Between the input and output gears of a screwdriving drive, an intermediate gear keeps both turning the same way. Its two neighbours have 20 teeth of module 1.5, 20° pressure angle and a 25 mm face, and stand 30 mm to either side on one line; they push it the same way with 3.9 and 3.7 kN, at up to 740 rpm in grease, with full load a million times at most. Measured from the middle of the face, thrust washers with a 20.1 mm bore, chamfered 0.25 mm at its edges, stand 13.2 mm away on both sides, and needle bearings for a 20 mm shaft, 16 mm wide, run from 14.7 to 30.7 mm, where their seats end blind. The yearly need is 300.

The 30 mm centres and the neighbours' 20 teeth fix this gear at 20 teeth too, 33 mm over the tips. Each tooth is loaded on both flanks in every turn. By Lewis's formula the root sees 3,940 / (25 × 1.5 × 0.32), about 330 MPa, first one way and then the other, which calls for case-hardened 16MnCr5.

Gear and journals are one solid piece, turned, hobbed and hardened. The needles run directly on the journals, so these are ground to 19.99 mm in one holding, which also keeps them in line. That holding is between centres, which would find no seat in plain ends, so each end has a 60° centre hole, 2.5 mm with a 5.3 mm mouth and 5.5 mm deep. Each journal carries 3.8 kN at 9.7 mm from its root, or about 47 MPa in bending. They are 17 mm long and stop short of the blind ends even when the gear floats across.

Low hubs, 25.5 mm across, stand 0.5 mm proud of the teeth and run on the washers. Over them the gear measures 26 mm, which leaves 0.4 mm of float. The 0.4 mm radius at each journal's root needs the chamfer in the washer's bore. At 20.1 mm across, the radius stands 0.20 mm ahead of the hub, within the 0.25 mm chamfer; at the chamfer's mouth, 20.6 mm across, it stands 0.01 mm ahead, and that is all the float it takes on each side. A square-edged washer would meet it 0.2 mm ahead on each side and use up the float, so washers that come without the chamfer must be given it before they go in.

The part in FreeCAD (millimetres):

```python
"""Idler gear. Its axis is z, and z = 0 is the thrust face of one hub, 13 mm from the middle of the toothed face."""

from math import acos, cos, pi, radians, sin, tan
import FreeCAD as App
import Part
from FreeCAD import Vector

EDGE = 0.5  # edge break and lead-in
ROOT = 0.4  # radius in a turned shoulder
MODULE, TEETH, FACE, BACKLASH = 1.5, 20, 25, 0.08
GEAR_D = MODULE * (TEETH + 2)
HUB_D, HUB_RISE = 25.5, 0.5
HUB_LENGTH = FACE + 2 * HUB_RISE
NEEDLE_BORE = 20
JOURNAL_D, JOURNAL_LENGTH = NEEDLE_BORE - 0.01, 17  # h6
CENTRE_D, CENTRE_MOUTH_D, CENTRE_DEPTH = 2.5, 5.3, 5.5  # centre holes, to grind both journals in one holding
CENTRE_CONE = (CENTRE_MOUTH_D - CENTRE_D) / 2 / tan(radians(60 / 2))


def rounding(before, here, after, radius):
    """Start, middle and end of the arc that rounds a corner."""
    back, ahead = (before - here).normalize(), (after - here).normalize()
    half = back.getAngle(ahead) / 2
    leg = radius / tan(half)
    middle = here + (back + ahead).normalize() * (radius / sin(half) - radius)
    return here + back * leg, middle, here + ahead * leg


def contour(corners):
    """A turned outline. A corner is (diameter, z), with a chamfer's size or, negative, a radius as a third value.
    Gives (point, middle of the arc that ends there or None)."""
    points = []
    for i, (d, z, *cut) in enumerate(corners):
        here = Vector(d / 2, 0, z)
        if not cut:
            points.append((here, None))
            continue
        before, after = (Vector(c[0] / 2, 0, c[1]) for c in (corners[i - 1], corners[(i + 1) % len(corners)]))
        if cut[0] < 0:
            start, middle, end = rounding(before, here, after, -cut[0])
        else:
            start = here + (before - here).normalize() * cut[0]
            end = here + (after - here).normalize() * cut[0]
            middle = None
        points += [(start, None), (end, middle)]
    return points


def half_section(corners):
    """The face of a closed contour, to be revolved about z."""
    points = contour(corners)
    edges = []
    for (start, _), (end, middle) in zip(points, points[1:] + points[:1]):
        if middle is not None:
            edges.append(Part.Arc(start, middle, end).toShape())
        else:
            edges.append(Part.LineSegment(start, end).toShape())
    return Part.Face(Part.Wire(edges))


def polar(radius, angle, z):
    return Vector(radius * cos(angle), radius * sin(angle), z)


def half_tooth(radius, module, teeth, angle, shift=0, thinning=0):
    """Half the angle that an involute tooth takes up at a radius."""
    pressure = radians(angle)
    there = acos(min(module * teeth / 2 * cos(pressure) / radius, 1))
    return (pi / 2 + 2 * shift * tan(pressure) - thinning / module) / teeth + tan(pressure) - pressure - tan(there) + there


def flank(points):
    curve = Part.BSplineCurve()
    curve.interpolate(points)
    return curve.toShape()


def tooth_gaps(z, module, teeth, angle, shift, thinning, root_radius):
    """The faces of all gaps that the hob cuts, with a tooth on +x."""
    root = module * (teeth / 2 + shift - 1.25)
    foot = module * teeth / 2 * cos(radians(angle))
    top = module * (teeth / 2 + shift + 1.1)
    radii = [foot + (top - foot) * (k / 5) ** 1.5 for k in range(6)]
    turns = [pi / teeth - half_tooth(r, module, teeth, angle, shift, thinning) for r in radii]
    left = [polar(r, t, z) for r, t in zip(radii, turns)]
    right = [polar(r, -t, z) for r, t in zip(radii, turns)]
    left_root, right_root = polar(root, turns[0], z), polar(root, -turns[0], z)
    left_arc = rounding(left[0], left_root, right_root, root_radius)
    right_arc = rounding(left_root, right_root, right[0], root_radius)
    gap = Part.Face(Part.Wire([
        flank(left),
        Part.Arc(left[-1], Vector(top, 0, z), right[-1]).toShape(),
        flank(right),
        Part.LineSegment(right[0], right_arc[2]).toShape(),
        Part.Arc(*reversed(right_arc)).toShape(),
        Part.LineSegment(right_arc[0], left_arc[2]).toShape(),
        Part.Arc(*reversed(left_arc)).toShape(),
        Part.LineSegment(left_arc[0], left[0]).toShape(),
    ]))
    return [gap.rotated(Vector(0, 0, 0), Vector(0, 0, 1), (k + 0.5) * 360 / teeth) for k in range(teeth)]


GEAR_BLANK = [(JOURNAL_D, 0, -ROOT), (HUB_D, 0), (HUB_D, HUB_RISE, -ROOT), (GEAR_D, HUB_RISE, EDGE), (GEAR_D, HUB_RISE + FACE, EDGE),
              (HUB_D, HUB_RISE + FACE, -ROOT), (HUB_D, HUB_LENGTH), (JOURNAL_D, HUB_LENGTH, -ROOT)]
GEAR_END = HUB_LENGTH + JOURNAL_LENGTH
IDLER_CONTOUR = [(0, CENTRE_DEPTH - JOURNAL_LENGTH), (CENTRE_D, CENTRE_DEPTH - JOURNAL_LENGTH), (CENTRE_D, CENTRE_CONE - JOURNAL_LENGTH), (CENTRE_MOUTH_D, -JOURNAL_LENGTH),
                 (JOURNAL_D, -JOURNAL_LENGTH, 0.8), *GEAR_BLANK, (JOURNAL_D, GEAR_END, 0.8),
                 (CENTRE_MOUTH_D, GEAR_END), (CENTRE_D, GEAR_END - CENTRE_CONE), (CENTRE_D, GEAR_END - CENTRE_DEPTH), (0, GEAR_END - CENTRE_DEPTH)]


def gear_gaps():
    return tooth_gaps(HUB_RISE, MODULE, TEETH, 20, 0, BACKLASH, root_radius=0.35 * MODULE)


gear = half_section(IDLER_CONTOUR).revolve(Vector(0, 0, 0), Vector(0, 0, 1), 360)
gear = gear.rotated(Vector(0, 0, 0), Vector(0, 0, 1), 180 / TEETH)  # the seam falls in a gap, not on a tooth
gear = gear.cut([gap.extrude(Vector(0, 0, FACE)) for gap in gear_gaps()])

result = gear
Part.show(result)
```
